- Takes the pull of a drone's tether into the frame, past the hull.
- Datum: underside of the frame plate, z down, mm. The plate is 2 thick, with an 8.0 hole on the axis and four 4.5 holes on a 26 circle.
- The hull's floor lies from z 42 to 44. Its 18 opening holds a rubber grommet with a 13.5 bore, whose lip ends at z 45.5. It must seal on the post.
- The tether ends in a shackle: 5 pin, 10 jaw. It is put on and taken off under the hull each day.
- Load: 40 N all day, 150 N in a snatch, at worst sideways.
- Wet, dusty; 100 a year.

The pull must reach the plate without touching the hull, so the post is one straight bar with a flange at its top. It is turned from 6061-T6 and anodised.

The shank is 14 mm, which the 13.5 mm grommet grips all round. It stays round to z 47, just below the grommet's lip. Only there do two flats begin, which leave 8 mm for the 10 mm jaw. The 6 mm eye lies at z 54, 10 mm under the hull, and the post ends at z 62.

In a sideways snatch the shank's root, 45 mm above the eye, sees 150 × 45 = 6.8 N m, or 25 MPa. A 1.5 mm taper there softens the corner.

The flange is 36 mm wide and 7 mm thick, with four M4 threads, so the screws go in from above and no nut hangs in the hull. A 7.8 mm spigot centres the post in the plate.

The model, in build123d:

```python
"""Tether post. Here z points up from the underside of the plate, so the brief's depths are negative."""

import math
from build123d import *

POST_D = 14
POST_FLANGE_D = 36
POST_FLANGE_T = 7
POST_PCD = 26
POST_LENGTH = 62
POST_EYE = 6
POST_FLATS = 8
POST_PILOT, POST_FLAT_LENGTH, POST_EYE_Z = 7.8, 15, 8 - POST_LENGTH
UP = (Align.CENTER, Align.CENTER, Align.MIN)
DOWN = (Align.CENTER, Align.CENTER, Align.MAX)


def polar(radius, angle):
    return radius * math.cos(math.radians(angle)), radius * math.sin(math.radians(angle))


def circle_points(diameter, count, start=0):
    return [polar(diameter / 2, start + 360 * k / count) for k in range(count)]


POST_HOLES = circle_points(POST_PCD, 4, 45)


def turned(profile, axis=Axis.Z):
    """A solid of revolution from (radius, position along the axis) points."""
    with BuildPart() as body:
        with BuildSketch(Plane.XZ if axis == Axis.Z else Plane.XY):
            Polygon(*(profile if axis == Axis.Z else [(along, r) for r, along in profile]), align=None)
        revolve(axis=axis)
    return body.part


r = POST_D / 2
with BuildPart() as post:
    add(turned([(0, 1.5), (POST_PILOT / 2 - 0.3, 1.5), (POST_PILOT / 2, 1.2), (POST_PILOT / 2, 0), (POST_FLANGE_D / 2, 0), (POST_FLANGE_D / 2, -POST_FLANGE_T), (r + 1.5, -POST_FLANGE_T), (r, -POST_FLANGE_T - 1.5),
                (r, 1 - POST_LENGTH), (r - 1, -POST_LENGTH), (0, -POST_LENGTH)]))
    with Locations([(0, side * (POST_FLATS / 2 + 5), -POST_LENGTH) for side in (-1, 1)]):
        Box(20, 10, POST_FLAT_LENGTH, align=UP, mode=Mode.SUBTRACT)
    with Locations((0, 0, POST_EYE_Z)):
        Cylinder(POST_EYE / 2, 20, rotation=(90, 0, 0), mode=Mode.SUBTRACT)
    with Locations(POST_HOLES):
        Cylinder(2, POST_FLANGE_T, align=DOWN, mode=Mode.SUBTRACT)

result = post.part
```
